An air cylinder lifts the arms of a stage figure, and its lower pivot hangs on a bracket beside one post. This part is that bracket's arm. It is welded to the flat inner face of a 25.4 mm square post and reaches sideways behind the pivot.

Two upright lugs, each 3 mm thick and 11 mm apart, are welded across its top, with the middle of their gap 33.2 mm from the post's face. Their feet are 18.4 mm long and need a flat seat. The pivot lies 30 mm above that seat and 42.9 mm in front of the post's centre line. A hand pushing a raised arm against its stop presses about 1,030 N through the pivot, down and 8 degrees forward. Indoor use; 60 a year.

Because the pivot sits forward of the post, the load twists this arm as well as bending it. A closed section suits that, so it is a sawn length of 25.4 mm square S235 tube, the same width as the post.

Bending at the post is 1,030 × 33.2 = 34 N m, about 20 MPa. Twist is about 50 N m, or 17 MPa in shear. The tube as a whole is lightly loaded.

The lugs' feet decide the wall, because they try to rock on the top face. The wall is 3 mm. Bending strength of a flat wall grows with the square of its thickness. The 3.5 mm corners leave exactly 18.4 mm of flat for the feet.

At 48 mm long, the tube runs 6.3 mm past the farther lug, which leaves room for its weld.

The part in build123d (millimetres):

```python
"""Cylinder stub, drawn on end: it runs along z from the post's face at z = 0, and any of its four sides can be the top."""

from build123d import *

TUBE = 25.4  # square tube
CYLINDER_STUB_L = 48
CYLINDER_STUB_WALL, CYLINDER_STUB_R = 3, 3.5  # heavier tube under the lugs
UP = (Align.CENTER, Align.CENTER, Align.MIN)
CUT = Mode.SUBTRACT


def bar_between(d, a, b, mode=Mode.ADD):
    """A cylinder from point a to point b of the piece that is being built."""
    way = Vector(b) - Vector(a)
    with Locations(Plane(origin=a, z_dir=way)):
        Cylinder(d / 2, way.length, align=UP, mode=mode)


length = CYLINDER_STUB_L
holes = ()
wall = CYLINDER_STUB_WALL
corner = CYLINDER_STUB_R

with BuildPart() as tube:
    with BuildSketch():
        RectangleRounded(TUBE, TUBE, corner)
        RectangleRounded(TUBE - 2 * wall, TUBE - 2 * wall, corner - wall, mode=CUT)
    extrude(amount=length)
    for z, d, walls in holes:
        bar_between(d, (0, -TUBE, z), (0, TUBE if walls == 2 else 0, z), CUT)

result = tube.part
```
